A quadcopter's upper deck closes the frame and carries its electronics. All positions are in mm from the centre, nose towards −x.
- Below: four arm clamps, 41 × 28, centred 72 out on the diagonals, with M2.5 screws at ±17 along and ±11 across, and 2.8 mm pegs at ±17.
- Also below: a power board on M2.5 screws at (±22.5, ±15), and a power module at x 36 and 56, y ±15. The module's screws take the pull of the battery plug.
- Above: an autopilot from x −18 to 77, 44 wide, only 2 mm clear of the deck on four foam pads stuck to it. Two of the pads cover the module's screws at x 56. Leads rise beside it.
- A mast with M2.5 screws at (−67, 0) and (−32.5, ±13). Its lead passes a grommet for a 16 mm hole in a 2 mm panel at (−48.5, 0).
- Landings push with about 280 N along the deck at one clamp.
- No carbon-fibre sheet is stocked; 2,000 a year.

Board and module hang from eight screws, and the autopilot lies only 2 mm above six of them. All eight holes are therefore countersunk at 90° to 5.6 mm. The cone is 1.3 mm deep and leaves 0.7 mm of straight hole below it in a 2 mm plate. That thickness also suits the grommet.

I use phenolic laminate, which insulates the board's neighbours and carries the clamps' push in its own plane. It is drilled, countersunk and routed, so a changed hole costs a line of code and no tool.

Two 36 mm openings at y ±41 let the leads up. Their inner edges lie at y 23, just outside the autopilot's side at 22. The outline is a 150 mm square with its corners cut 93 mm from the centre, beyond the last clamp screws at 89, and a point at the nose. Each clamp has a 15 mm hole over it, and eight spare M2.5 holes are left for the user.

CAD program (build123d, mm):

```python
"""Top plate."""

from build123d import *

ARM_ANGLES = (135, 225, 315, 45)
PLATE, PLATE_T = 150, 2
PLATE_CORNER, PLATE_CORNER_R = 93, 6  # the cut corners, from the centre
POINTER_L, POINTER_W, EDGE_R = 5, 11, 2
M2_5_HOLE = 2.7
PEG_HOLE = 3
SIGHT_D = 15  # over each root clamp
OPENING_D, OPENING_Y = 36, 41
SPARE_HOLES = ((64.5, 28), (34, 71))
EDGE_HOLE_Y = 72
GROMMET_HOLE = 16
SINK_D, SINK_HOLE = 5.6, 3  # for ISO 10642 M2.5 heads, flush under the autopilot's foam
TAB_L, TAB_SPAN = 36, 164
SLOT_W = 3.5
ROOT_R = 72
ROOT_SCREW_X, ROOT_SCREW_Y = 17, 11
BOARD_HOLE_X, BOARD_HOLE_Y = 22.5, 15
XT60_L = 16
XT60_X = 16
MODULE_X = XT60_X + XT60_L
MODULE_HOLE_XS = (4, 24)
BOARD_HOLES = [(sx * BOARD_HOLE_X, sy * BOARD_HOLE_Y) for sx in (1, -1) for sy in (1, -1)]
MODULE_HOLES = [(x, sy * BOARD_HOLE_Y) for x in MODULE_HOLE_XS for sy in (1, -1)]
STUD_HOLES = BOARD_HOLES + [(MODULE_X + x, y) for x, y in MODULE_HOLES]
MAST_X = -48.5
MAST_FOOT_HOLES = ((-18.5, 0), (16, 13), (16, -13))


def four(x, y):
    return [(x, y), (-x, y), (-x, -y), (x, -y)]


def turned(x, y, angle):
    return tuple(Vector(x, y).rotate(Axis.Z, angle))[:2]


def plate_outline(tabs):
    with BuildSketch() as plan:
        Rectangle(PLATE, PLATE)
        Rectangle(2 * PLATE_CORNER, 2 * PLATE_CORNER, rotation=45, mode=Mode.INTERSECT)
        fillet(plan.vertices(), PLATE_CORNER_R)
        Polygon((-PLATE / 2, POINTER_W / 2), (-PLATE / 2 - POINTER_L, 0), (-PLATE / 2, -POINTER_W / 2), align=None)
        fillet([v for v in plan.vertices() if EDGE_R < abs(v.Y) < POINTER_W], PLATE_CORNER_R)
        fillet(plan.vertices().sort_by(Axis.X)[0], EDGE_R)
        if tabs:
            Rectangle(TAB_L, TAB_SPAN)
            fillet([v for v in plan.vertices() if abs(abs(v.X) - TAB_L / 2) < 0.01], EDGE_R)
    return plan.sketch


def clamp_holes():
    """Drilled holes shared with the lower deck, as (x, y, diameter): those of the four arm clamps, and one in each side edge, which holds an aerial there and stays empty here."""
    screws = [(*turned(ROOT_R + x, y, a), M2_5_HOLE) for a in ARM_ANGLES for x, y in four(ROOT_SCREW_X, ROOT_SCREW_Y)]
    pegs = [(*turned(ROOT_R + x, 0, a), PEG_HOLE) for a in ARM_ANGLES for x in (ROOT_SCREW_X, -ROOT_SCREW_X)]
    return screws + pegs + [(0, y, PEG_HOLE) for y in (EDGE_HOLE_Y, -EDGE_HOLE_Y)]


TOP_DRILLED = (clamp_holes() + [(*p, M2_5_HOLE) for hole in SPARE_HOLES for p in four(*hole)] + [(MAST_X + x, y, M2_5_HOLE) for x, y in MAST_FOOT_HOLES]
               + [(*p, SINK_HOLE) for p in STUD_HOLES])
TOP_ROUNDS = [(*turned(ROOT_R, 0, a), SIGHT_D) for a in ARM_ANGLES] + [(0, y, OPENING_D) for y in (OPENING_Y, -OPENING_Y)] + [(MAST_X, 0, GROMMET_HOLE)]


def plate(tabs, holes, slots=()):
    with BuildPart() as sheet:
        with BuildSketch():
            add(plate_outline(tabs))
            for x, y, d in holes:
                with Locations((x, y)):
                    Circle(d / 2, mode=Mode.SUBTRACT)
            for x, y, length, angle in slots:
                with Locations((x, y)):
                    SlotOverall(length, SLOT_W, rotation=angle, mode=Mode.SUBTRACT)
        extrude(amount=PLATE_T)
    return sheet.part


with BuildPart() as top:
    add(plate(False, TOP_DRILLED + TOP_ROUNDS))
    with Locations(*[(x, y, PLATE_T) for x, y in STUD_HOLES]):
        CounterSinkHole(SINK_HOLE / 2, SINK_D / 2, PLATE_T, 90)

result = top.part
```
